- Middle piece of a small shaft that tilts a light vane on a spacecraft. It passes the motor's torque on, and spreads heat evenly into four bimetal strips that correct the vane's angle.
- Datum: z = 0 at its middle, on the shaft's axis.
- Insulating shaft ends, 16 mm in diameter, butt against it at z = ±10. Each has a socket 12 mm in diameter and 2 mm deep.
- Four bimetal strips, 0.9 mm thick and 20 mm wide along z, stand out radially at 90°. Their inner edges lie at radius 6.5 mm.
- A 2 mm copper rod brings the heat along the axis from one end, and stops at z = 5.
- Torque: up to 3 N m if the vane jams.
- Vacuum; temperature swings of 50 K. 16 a year.

Heat has to get from the rod to all four strips with little drop, so the piece is solid aluminium, 6061-T6, turned from both ends. It is 16 mm in diameter and 20 mm long, which matches the shaft ends and the strips' width.

A spigot of 11.9 mm, 2 mm long, centres each shaft end with room for adhesive. At 3 N m the spigot's bond alone would see 3,000/(75 × 5.95) = 6.7 MPa, and the butted faces share that.

The four slots are milled in V-blocks, 1 mm wide and 1.5 mm deep. That leaves 0.1 mm for adhesive beside each strip and puts its edge at radius 6.5 mm, just outside the spigots.

The axial hole is 2.1 mm and goes right through. The rod can enter from either end, and trapped air and adhesive get out.

The model, in OpenSCAD:

```openscad
// Shaft centre.

$fn = 96;

GLUE = 0.1;  // bond line on the diameter of a round seat
SPOKE_SLOT = [1, 1.5];  // width, depth
SHAFT_D = 16;
CENTRE_L = 20;
CENTRE_SPIGOT = [12, 2];  // diameter, length
HEAT_ROD_D = 2;
eps = 0.01;

module spoke_slot() {
    translate([SHAFT_D / 2 - SPOKE_SLOT[1], -SPOKE_SLOT[0] / 2, -CENTRE_L / 2 - eps])
        cube([SHAFT_D / 2, SPOKE_SLOT[0], CENTRE_L + 2 * eps]);
}

module shaft_centre() {
    difference() {
        union() {
            cylinder(d = SHAFT_D, h = CENTRE_L, center = true);
            cylinder(d = CENTRE_SPIGOT[0] - GLUE, h = CENTRE_L + 2 * CENTRE_SPIGOT[1], center = true);
        }
        cylinder(d = HEAT_ROD_D + GLUE, h = 2 * CENTRE_L, center = true);
        for (k = [0:3])
            rotate([0, 0, 90 * k])
                spoke_slot();
    }
}

shaft_centre();
```
